This part holds a bought camera on a small training drone, shields its lens and turns with it. All sizes are from the tilt axis.

The camera body is 14 mm square, from 3.5 mm behind the axis to 3.9 mm ahead, with M2 threads in both sides on the axis. Its lens barrel is 10 mm across, and the domed glass ends 13.7 mm ahead. The view is 155 degrees wide.

The cradle turns between two bracket legs 19 mm apart. M2 screws pass through the legs into the camera, and each presses its leg inward with 25 N. Stops on the legs, up to 4.5 mm above and below the axis, expect a flat back 2.3 mm behind it. They reach in to 7.6 mm from the centre.

The front may meet a wall with 40 N. Wires leave from the camera's back. 200 a year.

Friction against the legs holds the tilt, so the cradle fills the 19 mm between them, and the clamp force must pass through it into the camera.

The pocket is 14.5 mm square, for easy entry from behind. Two ramped ribs, 4 mm high, close it to 14 mm at the axis. They grip the body and carry the 25 N straight across, so the side walls don't bow inward.

The back is flat, 17 mm high, and meets the stops. The camera stands 1.2 mm out of it, which leaves its sockets open to the wires.

The hood has a 10.4 mm bore, 0.2 mm clear of the barrel all round, and flares to 11.2 mm at the mouth. It ends level with the glass: any longer and it would cut further into the wide view. The glass itself therefore has no margin against a flat surface.

It is printed solid in PETG, on its back with the hood upright, and with supports under the pocket's floor.

CAD program (OpenSCAD, mm):

```openscad
// Camera cradle.

$fn = 96;

m2_clear = 2.2;
lead_in = 0.3;
bracket_w = 27.2;
leg_w = 4.1;
cradle_w = bracket_w - 2 * leg_w;
cradle_h = 17;
cradle_back = 2.3;
cradle_front = -5.3;
cradle_r = 1.5;
hood_d = 12.6;
hood_flare_d = 13.8;
hood_flare = -10.7;
hood_end = -13.7;
hood_lip = 0.6;
hood_bore = 10.4;
hood_mouth = 11.2;
camera_w = 14;
camera_front = -3.9;
camera_play = 0.5;
camera_r = 0.8;
rib_w = 4;
eps = 0.01;

pocket_w = camera_w + camera_play;

// Stands its children square to the lens axis, with their z pointing forward.
module across(y) {
    translate([0, y, 0]) rotate([90, 0, 0]) children();
}

// Turns a profile of [radius, y] points about the lens axis.
module turned(points) {
    rotate([-90, 0, 0]) rotate_extrude() polygon(points);
}

// A rounded block whose corner radius can change from r1 to r2 along its height.
module rounded_block(w, h, depth, r1, r2, inset) {
    hull()
        for (x = [-1, 1], y = [-1, 1])
            translate([x * (w / 2 - inset), y * (h / 2 - inset), 0])
                cylinder(h = depth, r1 = r1, r2 = r2);
}

module body() {
    across(cradle_back)
        rounded_block(cradle_w, cradle_h, cradle_back - cradle_front, cradle_r, cradle_r, cradle_r);
    turned([
        [0, cradle_front + eps],
        [0, hood_end],
        [hood_flare_d / 2, hood_end],
        [hood_flare_d / 2, hood_end + hood_lip],
        [hood_d / 2, hood_flare],
        [hood_d / 2, cradle_front + eps]
    ]);
}

module lens_bore() {
    turned([
        [0, 0],
        [0, hood_end - eps],
        [hood_mouth / 2, hood_end - eps],
        [hood_mouth / 2, hood_end],
        [hood_bore / 2, hood_flare],
        [hood_bore / 2, 0]
    ]);
}

module camera_pocket() {
    across(cradle_back + eps) {
        rounded_block(pocket_w, pocket_w, cradle_back - camera_front + eps, camera_r, camera_r, camera_r);
        // lead-in chamfer around the opening
        rounded_block(pocket_w, pocket_w, lead_in + eps, camera_r + lead_in + eps, camera_r, camera_r);
    }
}

// two ramped ribs grip the camera and carry the pivot screws' clamp
module ribs() {
    wall = pocket_w / 2;
    for (side = [0, 1])
        mirror([side, 0, 0])
            linear_extrude(height = rib_w, center = true)
                polygon([
                    [wall + eps, camera_front - eps],
                    [wall + eps, cradle_back - lead_in],
                    [wall, cradle_back - lead_in],
                    [camera_w / 2, cradle_back - 3 * lead_in],
                    [camera_w / 2, camera_front - eps]
                ]);
}

difference() {
    union() {
        difference() {
            body();
            lens_bore();
            camera_pocket();
        }
        ribs();
    }
    // pivot screw holes
    rotate([0, 90, 0])
        cylinder(h = cradle_w + 2 * eps, d = m2_clear, center = true);
}
```
